Please design the door under a toy car's battery bay. Datum: middle of the bay, at the belly's outer face; z up, y rearwards.

The bay opens 108 mm in x and 56 in y. A 20 × 20 finger scoop opens beside it, centred at x −54, y −12. The recess is 2 deep and 2.2 wider than both all round, plus 15.4 × 16.4 at each screw, centred at y −32. Four C cells, 26.2 × 50, lie along y at x ±13.5 and ±40.5, with axes at z 16.4. The door carries them, 67 g each, also when the car drops 0.85 m.

At the rear wall, slots 8.6 wide at x ±27 run from y 27 to 30.4 and open above the 2.5 mm floor, up to z 4.9. At the front, M3 inserts face down at x ±27, y −35, z 4.5, in 9.2 mm pockets. The screws must stay with the door on 6 × 0.5 washers. A child must not get it open. 300,000 a year.

The door has to hold four cells through a drop and open only with a tool. Moulded ABS is tough enough and forms ribs, hooks and screw seats in one shot.

The skin is 2 mm, the recess's depth, and stands 0.2 mm clear of its edge. That alone would bow under the cells, so three beams, 8 mm high, stand in the free wedges between the cells at x 0 and ±27. Two cross ribs are cut to a radius of 13.2 mm and cradle the cells.

Two hooks, 8 mm wide and 2 thick, go through the rear slots and reach about 2.5 mm over the floor. They lie in line with the outer beams and the screws, so the load runs straight from front to rear. Each screw has an ear of 15 × 16 mm and a pad that ends at z 4, which leaves 0.5 mm for the washer under the insert. The heads sink into 6.2 mm counterbores.

The model, in FreeCAD:

```python
"""Battery door, as it lies in the car, with its outer face down. The brief's datum is at x 0, y -16.5, z 12 here."""

import math
import FreeCAD as App
import Part
from FreeCAD import Vector

WALL, THIN, RIB = 2.5, 2, 1.4  # thickness of the belly's floor, the hooks and the ribs
DRAFT, FINE = 1, 0.6  # degrees, on the counterbores and on ribs and pads
CLEAR = 3.3
BELLY_Z = 12
CELL_D, CELL_L, CELL_PITCH, CELL_Z = 26.2, 50, 27, 28.4
CELL_X = [(k - 1.5) * CELL_PITCH for k in range(4)]
BAY_W = 108
BAY_L = 56
BAY_Y = -16.5
DOOR_Z = 14
DOOR_PAD = 16
DOOR_SCREWS = [(s * CELL_PITCH, BAY_Y - 35) for s in (-1, 1)]  # each in line with a rib and a hook of the door
DOOR_LAP, DOOR_RIB_Z, HOOK_W, HOOK_L = 2, 22, 8, 3
SCOOP_W = 10
SCOOP_L = 20
SCOOP_Y = BAY_Y - 12


def tan(degrees):
    return math.tan(math.radians(degrees))


def plate(w, h, r, x, y):
    """A piece of the door's plate, centred on x, y, with rounded corners."""
    box = Part.makeBox(w, h, DOOR_Z - BELLY_Z, Vector(x - w / 2, y - h / 2, BELLY_Z))
    return box.makeFillet(r, [e for e in box.Edges if e.BoundBox.ZLength > 1])


def rectangle(w, h, x, y, z):
    x0, x1, y0, y1 = x - w / 2, x + w / 2, y - h / 2, y + h / 2
    return Part.makePolygon([Vector(x0, y0, z), Vector(x1, y0, z), Vector(x1, y1, z), Vector(x0, y1, z), Vector(x0, y0, z)])


def rib(w, h, x, y):
    """A rib on the plate, centred on x, y, that narrows toward its top by the draft."""
    by = 2 * (DOOR_RIB_Z - DOOR_Z) * tan(FINE)
    return Part.makeLoft([rectangle(w, h, x, y, DOOR_Z), rectangle(w - by, h - by, x, y, DOOR_RIB_Z)], True, True)


def pin(x, y, d, start, end, draft):
    """A round boss or hole, d across at start and narrowing toward end."""
    length = end - start
    return Part.makeCone(d / 2, d / 2 - length * tan(draft), length, Vector(x, y, start))


DOOR_SEAT = DOOR_PAD - 1.5
DOOR_EDGE = BAY_Y + BAY_L / 2 + DOOR_LAP  # its rear edge, with the hooks
HOOK_Z = (BELLY_Z + WALL + 0.1, BELLY_Z + WALL + 0.1 + THIN)

bay = plate(BAY_W + 2 * DOOR_LAP, BAY_L + 2 * DOOR_LAP, 1 + DOOR_LAP, 0, BAY_Y)
scoop = plate(2 * SCOOP_W + 2 * DOOR_LAP, SCOOP_L + 2 * DOOR_LAP, 6 + DOOR_LAP, -BAY_W / 2, SCOOP_Y)
ears = [plate(15, 16, 4.5, x, y + 3) for x, y in DOOR_SCREWS]  # an ear for each screw
door = bay.multiFuse([scoop] + ears).removeSplitter()

added = []
for y in (BAY_Y - 14, BAY_Y + 14):  # cradles under the cells
    cradle = rib(BAY_W - 2, RIB, 0, y)
    for x in CELL_X:
        cradle = cradle.cut(Part.makeCylinder(CELL_D / 2 + 0.1, 4, Vector(x, y - 2, CELL_Z + 0.1), Vector(0, 1, 0)))
    added.append(cradle)
for x in (-CELL_PITCH, 0, CELL_PITCH):  # beams between the cells
    added.append(rib(RIB, CELL_L, x, BAY_Y))
root = BAY_Y + CELL_L / 2 - 1
for x, _ in DOOR_SCREWS:  # hooks
    hook = [(root, DOOR_Z), (DOOR_EDGE, DOOR_Z), (DOOR_EDGE, HOOK_Z[0]), (DOOR_EDGE + HOOK_L - 0.5, HOOK_Z[0]),
            (DOOR_EDGE + HOOK_L, HOOK_Z[0] + 0.5), (DOOR_EDGE + HOOK_L, HOOK_Z[1]),
            (DOOR_EDGE - 2.3, HOOK_Z[1]), (DOOR_EDGE - 2.4, DOOR_Z + 0.6), (root, DOOR_Z + 0.6)]
    profile = Part.makePolygon([Vector(x - HOOK_W / 2, y, z) for y, z in hook + hook[:1]])
    added.append(Part.Face(profile).extrude(Vector(HOOK_W, 0, 0)))
for x, y in DOOR_SCREWS:  # the screws' heads lie sunk in these pads
    added.append(pin(x, y, 8.8, DOOR_Z, DOOR_PAD, FINE))
for shape in added:
    door = door.fuse(shape).removeSplitter()

for x, y in DOOR_SCREWS:
    door = door.cut(pin(x, y, 6.2, BELLY_Z, DOOR_SEAT, DRAFT))
    door = door.cut(Part.makeCylinder(CLEAR / 2, DOOR_PAD - DOOR_SEAT, Vector(x, y, DOOR_SEAT)))

result = door.removeSplitter()
Part.show(result)
```
